Please design the bottom of an outdoor transformer's oil tank. Take the middle of its top face as datum, with x along the tank.

- The tank wall stands on it: 2120 x 840 outside, 8 thick, outer corners of radius 24. This joint must hold oil at up to 95 °C.
- Four skid channels cross underneath, beyond both long sides. Their webs lie at x = ±508 and ±652, and their 60 mm flanges point away from each other within each pair. Between the two pairs, nothing supports the floor.
- Core and coils, 6.3 t, can rest on four 80 mm square pads at x = ±630, y = ±150, with 15.5 kN on each.
- Two locating pins of 36 mm stand at (630, 290) and (-630, -290).

Oil pressure at this depth reaches 51 kPa: 35 from the relief valve's setting and 16 from the 1.86 m of oil below that valve. We build 200 tanks a year.

The floor must seal the tank, carry 51 kPa between the skids and pass the core's weight down to them. I cut it by laser from S235 plate, which welds readily to wall, skids and pins.

It measures 2136 x 856, so 8 mm stands out past the wall on every side. That ledge takes a fillet weld as wide as the wall is thick, laid from outside. The corners have a radius of 10.

The largest free field lies between the inner skid flanges and the long walls, 896 x 824. As a nearly square plate held at its edges, 12 mm gives 0.35 × 0.051 × 824² / 12² = 84 MPa, well below the yield of 235 MPa.

The pads' centres lie only 22 mm from the outer skid webs, so the core's weight hardly bends the plate. I leave the floor without any hole: the pins are welded on top, and there is no port to leak underneath, where nobody can reach it.

The model, in OpenSCAD:

```openscad
// Tank floor. The origin is the middle of its underside; the brief's datum, on the top face, is at z = FLOOR_T.

$fn = 96;

TANK_L = 2120;
TANK_W = 840;
FLOOR_T = 12;
FLOOR_LIP = 8;

length = TANK_L + 2 * FLOOR_LIP;
width = TANK_W + 2 * FLOOR_LIP;
corner = 10;

linear_extrude(FLOOR_T)
    offset(r = corner)
        square([length - 2 * corner, width - 2 * corner], center = true);
```
